A crane lowers a coil saddle onto a cart's deck. Four pins under its corners must guide it into place and then hold it against sliding. Heights are from the deck's top, on which the saddle rests.

- The deck is 10 thick. One hole is round, 42 across, and locates the saddle in both directions. One is a slot 42 wide, and two are 54 holes that only give room.
- Each pin belongs to the saddle, beside an upright steel leg 80 high. The leg's face is 20 from the hole's axis.
- Below the deck, 60 is free.
- The crane driver can place the saddle to within about 8.
- Worst load: 32 t of saddle and coils in a hard stop down a 3% ramp, equal to 1.2 m/s² on the level, all on the pin in the round hole.
- 160 a year, all alike.

Slowing 32 t at 1.2 m/s² takes 38 kN, and I ignore the help of friction. A 40 mm pin sees 30 MPa in shear and presses on the 10 mm deck with 38,000 / (40 x 10) = 95 MPa. S355 bright bar is enough.

The same 40 mm leaves 1 mm all round in the 42 hole and just touches the upright leg, so the pin can be welded along it. It reaches 70 up the leg, which gives a long weld that stays below the leg's top.

Below the deck's top it reaches 35 down. The first 15 is full diameter, so the whole deck thickness bears on it. The last 20 tapers by 7 per side. With the 1 mm of play, that catches a saddle 8 mm off. The pin is turned, with a 1 mm chamfer on top.

The model, in FreeCAD:

```python
"""Locating pin."""

import FreeCAD as App
import Part
from FreeCAD import Vector

LOCATOR_D = 40
LOCATOR_IN = 35
LOCATOR_UP = 70


def half_section(*points):
    """Radius and height of each corner of a turned piece."""
    corners = [Vector(x, 0, z) for x, z in points]
    return Part.Face(Part.makePolygon(corners + corners[:1]))


r = LOCATOR_D / 2
pin = half_section((0, -LOCATOR_IN), (r - 7, -LOCATOR_IN), (r, 20 - LOCATOR_IN), (r, LOCATOR_UP - 1), (r - 1, LOCATOR_UP), (0, LOCATOR_UP)).revolve(Vector(0, 0, 0), Vector(0, 0, 1), 360)

result = pin
Part.show(result)
```
